A small air cylinder hangs under a deck and needs a mount, 400 a year. Datum: the point on the deck's underside directly above the centre of the cylinder's rear face. The cylinder's axis runs parallel to the deck, 21 mm below it. Its rear face is 29 mm square and has four M4 threads on 20 x 20.

The deck offers two M3 threads, 14 and 33 mm behind the rear face and 12 mm to one side of the axis. On that side a wall stands 17.75 from the axis. Below the deck 56 mm is free.

The cylinder pushes and pulls with up to 107 N along its axis. Its end stop sets where the driven parts come to rest, so its position must be adjustable by 1 mm each way along the axis at assembly, and then stay put.

Two faces at right angles, one on the deck and one on the cylinder, make a piece of stock angle. I take 40 x 40 x 4 in 6063 and saw it 33 long. That reaches 16.5 from the axis and stays 1.25 clear of the wall.

The upright leg has four 4.5 holes on the cylinder's pattern. With 107 N acting 17 mm below the inner corner, bending there is 1,820 N·mm over a modulus of 88 mm³, or 21 MPa.

The leg under the deck has two slots, 3.4 wide with 2 mm between end centres, for the 1 mm of adjustment each way. Friction holds the setting: two M3 screws at about 1 kN each, with a coefficient of 0.15, resist 150 N apiece. Each takes half the load, 54 N, along the axis. Both sit 12 mm to one side of it, so the load also twists the bracket with 1,284 N·mm; over the 19 mm between the screws that puts 68 N crosswise on each. Together this makes 86 N per screw, and the grip is 1.7 times that.

The part in build123d (millimetres):

```python
"""Cylinder bracket, drawn upside down: the origin is the datum, X points backward from the cylinder's rear face, Z down from the deck, and the wall is on the -Y side."""

from build123d import *

TO_LEFT = Rot(0, -90, 0)
HEIGHT = 69
DECK = 12.5
UNDER = HEIGHT - DECK
CLEAR = {2: 2.2, 3: 3.4, 4: 4.5}  # clearance holes by thread
MAGAZINES, MAG_PITCH, MAG_FIRST = 6, 83, -201
MAG_X = [MAG_FIRST + i * MAG_PITCH for i in range(MAGAZINES)]
COLUMNS, ROWS, PITCH, GRID_X = 4, 3, 19, -1
ROW_Y = [(j - (ROWS - 1) / 2) * PITCH for j in range(ROWS)]
POCKETS = [(GRID_X + (i - (COLUMNS - 1) / 2) * PITCH, y) for y in ROW_Y for i in range(COLUMNS)]
STROKE = 6
PORTHOLE_X = -89.5
PORTHOLE_Z = 35.5
CYL_L = 24.5
CYL_BOLTS = 20
PISTON_L = 5
CYL_PORTS = (8, 8 + PISTON_L + STROKE)
CYL_X, CYL_Y, CYL_Z = PORTHOLE_X - sum(CYL_PORTS) / 2, 7, PORTHOLE_Z  # middle of the cylinder's front face, in the whole product's axes: Y toward the wall, Z up
ANGLE, ANGLE_T, ANGLE_L = 40, 4, 33
ANGLE_SET = 2
ANGLE_X = CYL_X + CYL_L
ANGLE_HOLES, ANGLE_Y = [MAG_X[2] + x - ANGLE_X for x, y in POCKETS[:2]], ROW_Y[-1]  # the deck's two threads: how far behind the rear face, and the Y of their line in the product's axes

with BuildPart() as bracket:
    with BuildSketch(Plane.XZ):
        Rectangle(ANGLE, ANGLE_T, align=Align.MIN)
        Rectangle(ANGLE_T, ANGLE, align=Align.MIN)
    extrude(amount=ANGLE_L / 2, both=True)
    with Locations(Pos(0, 0, UNDER - CYL_Z) * TO_LEFT), GridLocations(CYL_BOLTS, CYL_BOLTS, 2, 2):
        Hole(CLEAR[4] / 2, ANGLE_T)
    with BuildSketch(), Locations([(x, CYL_Y - ANGLE_Y) for x in ANGLE_HOLES]):
        SlotCenterToCenter(ANGLE_SET, CLEAR[3])
    extrude(amount=ANGLE_T, mode=Mode.SUBTRACT)

result = bracket.part
```
